- Turned by a hand lever, this part pushes either of two plungers out of a lathe tool post.
- Datum: the post's top face on the vertical axis, where the part rests; mm.
- Body bores: 46 to 21 deep, 37 to 46.5, 30 to a floor at 56.
- Plungers: flat heads 25.38 across, 32 below datum, 90° apart, each 135° from the lever at mid-swing. Needed: 1.16 outward within 90° of swing, self-holding. While this part is out, the heads stand 15.5 from the axis and must be pushed back as it goes in.
- Fixed sleeve through the middle: 23.5 shank; 26 flange from 18.7 to 23.2 above datum holds this part down. A nut on the sleeve's top presses on it with 70 kN and must leave this part free to turn.
- Lever: 16 shoulder, M14 x 1 root 11.5 long, axis rising 15° from 5.8 above datum.
- Stop pin: 5 mm, 17.7 below, reaching in to 19.6 from the axis, 45° anticlockwise of mid-swing; stops at ±120°.
- Loads: 43 Nm; 9 kN from a plunger.
- An oil feed 7.5 below.

The plungers rub under 9 kN, so the surface must be hard and the core tough: 16MnCr5, turned on two centres, case-hardened below the head and ground. The head is plated.

A 34 mm eccentric with 1 mm offset gives 1.41 mm in a quarter turn from mid-swing. Friction of 0.1 at its 17 mm radius has an arm of 1.7 mm, more than the offset, so it holds itself. Journals of 45.96 and 29.96 mm stand either side of it with 0.04 mm play.

Diameters fall toward the free end, so the part drops in from above. The lower journal passes the plunger heads, and a 30° cone under the eccentric then parts them.

The head is 57 mm across to cover the bore, and 22.2 mm high to stay below the sleeve's top. Its well leaves 0.28 mm under the flange. A flat spotface seats the lever.

The pin runs in a rebate open downward, so the part can lift out. The rebate ends in two notches whose flat walls meet the pin's side. A groove spreads the oil.

CAD program (CadQuery, mm):

```python
"""Hub."""

from math import cos, radians, sin, tan
import cadquery as cq

BODY_H = 67
STATIONS = (180, 90)  # ways of the turning and the facing dovetail
CAVITY_D = 46
CHAMBER_D, CHAMBER_Z = 37, 20.5  # room for the eccentric
PILOT_D, FLOOR_Z = 30, 11  # bore for the lower journal
BETWEEN = sum(STATIONS) / 2  # way of the corner between the dovetails
LEAD_IN, BREAK, CORNER_R = 0.5, 0.3, 0.5  # chamfers at fits, broken edges, inside corners
RELIEF_W, RELIEF_DEPTH, RELIEF_R, RELIEF_RAMP = 2.5, 0.3, 0.6, 15  # DIN 509 E at ground shoulders
RELIEF_FLAT = RELIEF_W - RELIEF_DEPTH / tan(radians(RELIEF_RAMP))
HUB_D, HUB_TOP_D, HUB_H, BAND_H, HUB_ROUND = 57, 48.5, 22.2, 4.5, 0.8
JOURNAL_PLAY, END_PLAY = 0.04, 0.28  # both between ground faces; the top nut, at 70 kN, takes 0.15 of the end play
JOURNAL_D, JOURNAL_L = CAVITY_D - JOURNAL_PLAY, 18.8
TAIL_D, SHANK_L = PILOT_D - JOURNAL_PLAY, BODY_H - FLOOR_Z - 0.5
CAM_D, THROW, CAM_END = 34, 1, BODY_H - CHAMBER_Z - 0.5  # its high side lies under the lever
RAMP_D, RAMP_ANGLE = 31, 30  # cone under the eccentric, which parts the plungers as the hub goes in
RAMP_H = (CHAMBER_D - RAMP_D) / 2 / tan(radians(RAMP_ANGLE))
GROOVE_Z, GROOVE_R, GROOVE_DEPTH = -7.5, 1, 0.5  # carries oil round the upper journal
WELL_D = 26.6  # takes the flange of the sleeve
HUB_BORE = 24  # clears the sleeve
MIDWAY = BETWEEN - 180  # way of the lever when both plungers are in
SWING = 120  # of the lever, each way from midway
TRACK_D, TRACK_H, TRACK_END_R, TRACK_ROUND = 38, 4.5, 5.5, 1  # rebate that the stop pin runs in
TRACK_R, TRACK_HALF = TRACK_D / 2 + TRACK_END_R, SWING - 8  # it ends short of the two notches
NOTCHES = (-MIDWAY - SWING, -MIDWAY + SWING)  # ways of the notches, whose flat walls meet the side of the pin
SLEEVE_TOP = 90.2
FLANGE_H = 4.5
WELL_Z = SLEEVE_TOP - FLANGE_H - END_PLAY - BODY_H
STOP_Z = 49.3
STOP_D = 5
NOTCH_Z = STOP_Z + 0.5 - BODY_H  # in the hub, where a notch's round roof begins
LEVER_RISE, LEVER_Z, LEVER_SEAT, SPOTFACE_D = 15, 5.8, 26, 16.5
ROOT_M = 14


def lever_plane(out):
    """A plane on the lever's axis, in the hub."""
    rise = radians(LEVER_RISE)
    return cq.Plane(
        origin=(out * cos(rise), 0, LEVER_Z + out * sin(rise)),
        xDir=(0, 1, 0),
        normal=(cos(rise), 0, sin(rise)),
    )


def journal(d, length, lead):
    """A ground diameter that stands on a shoulder at z = 0, with its relief and lead-in."""
    root = d / 2 - RELIEF_DEPTH
    return (
        cq.Workplane("XZ")
        .moveTo(0, 0)
        .lineTo(0, length)
        .lineTo(d / 2 - lead, length)
        .lineTo(d / 2, length - lead)
        .lineTo(d / 2, RELIEF_W)
        .lineTo(root, RELIEF_FLAT)
        .lineTo(root, RELIEF_R)
        .tangentArcPoint((root + RELIEF_R, 0), relative=False)
        .close()
        .revolve(360, (0, 0, 0), (0, 1, 0))
    )


def counterbore(d):
    """The room of a counterbore whose floor lies at z = 0."""
    return cq.Workplane("XY").circle(d / 2).extrude(d).faces("<Z").edges().fillet(CORNER_R)


hub = (
    cq.Workplane("XZ")
    .polyline([(0, 0), (HUB_D / 2 - LEAD_IN, 0), (HUB_D / 2, LEAD_IN), (HUB_D / 2, BAND_H), (HUB_TOP_D / 2, HUB_H), (0, HUB_H)])
    .close()
    .revolve(360, (0, 0, 0), (0, 1, 0))
    .faces(">Z")
    .edges()
    .fillet(HUB_ROUND)
)

# Upper journal, eccentric and lower journal
for x, d, top, end, lead in ((0, JOURNAL_D, 0, JOURNAL_L, LEAD_IN), (THROW, CAM_D, JOURNAL_L, CAM_END, BREAK), (0, TAIL_D, CAM_END, SHANK_L, LEAD_IN)):
    hub = hub.union(journal(d, end - top, lead).rotate((0, 0, 0), (1, 0, 0), 180).translate((x, 0, -top)))

# Ramp and oil groove
ramp = (
    cq.Workplane("XZ")
    .polyline([(RAMP_D / 2, -CAM_END), (CHAMBER_D / 2, -CAM_END), (CHAMBER_D / 2, RAMP_H - CAM_END)])
    .close()
    .revolve(360, (0, 0, 0), (0, 1, 0))
)
groove = (
    cq.Workplane("XZ")
    .moveTo(JOURNAL_D / 2 - GROOVE_DEPTH + GROOVE_R, GROOVE_Z)
    .circle(GROOVE_R)
    .revolve(360, (0, 0, 0), (0, 1, 0))
)
hub = hub.cut(ramp).cut(groove)

hub = hub.faces(">Z").workplane(origin=(0, 0, 0)).hole(HUB_BORE)
hub = hub.cut(counterbore(WELL_D).translate((0, 0, WELL_Z)))

track_in, track_out = TRACK_D / 2, TRACK_R + TRACK_END_R
c, s = cos(radians(TRACK_HALF)), sin(radians(TRACK_HALF))
rebate = (
    cq.Workplane("XY", origin=(0, 0, -JOURNAL_L))
    .moveTo(track_in * c, -track_in * s)
    .threePointArc((track_in, 0), (track_in * c, track_in * s))
    .tangentArcPoint((track_out * c, track_out * s), relative=False)
    .threePointArc((track_out, 0), (track_out * c, -track_out * s))
    .tangentArcPoint((track_in * c, -track_in * s), relative=False)
    .close()
    .extrude(TRACK_H)
    .faces(">Z")
    .edges()
    .fillet(TRACK_ROUND)
    .rotate((0, 0, 0), (0, 0, 1), -MIDWAY)
)
hub = hub.cut(rebate)

notch = (
    cq.Workplane("YZ", origin=(TRACK_D / 2, 0, -JOURNAL_L))
    .slot2D(2 * (NOTCH_Z + JOURNAL_L) + STOP_D, STOP_D, 90)
    .extrude(STOP_D)
    .faces("<X")
    .edges()
    .fillet(CORNER_R)
)
for way in NOTCHES:
    hub = hub.cut(notch.rotate((0, 0, 0), (0, 0, 1), way))

seat = lever_plane(LEVER_SEAT)
hub = hub.cut(cq.Workplane(obj=counterbore(SPOTFACE_D).val().moved(seat.location)))
hub = hub.cut(cq.Workplane(seat).circle(ROOT_M / 2).extrude(-LEVER_SEAT))

result = hub
```
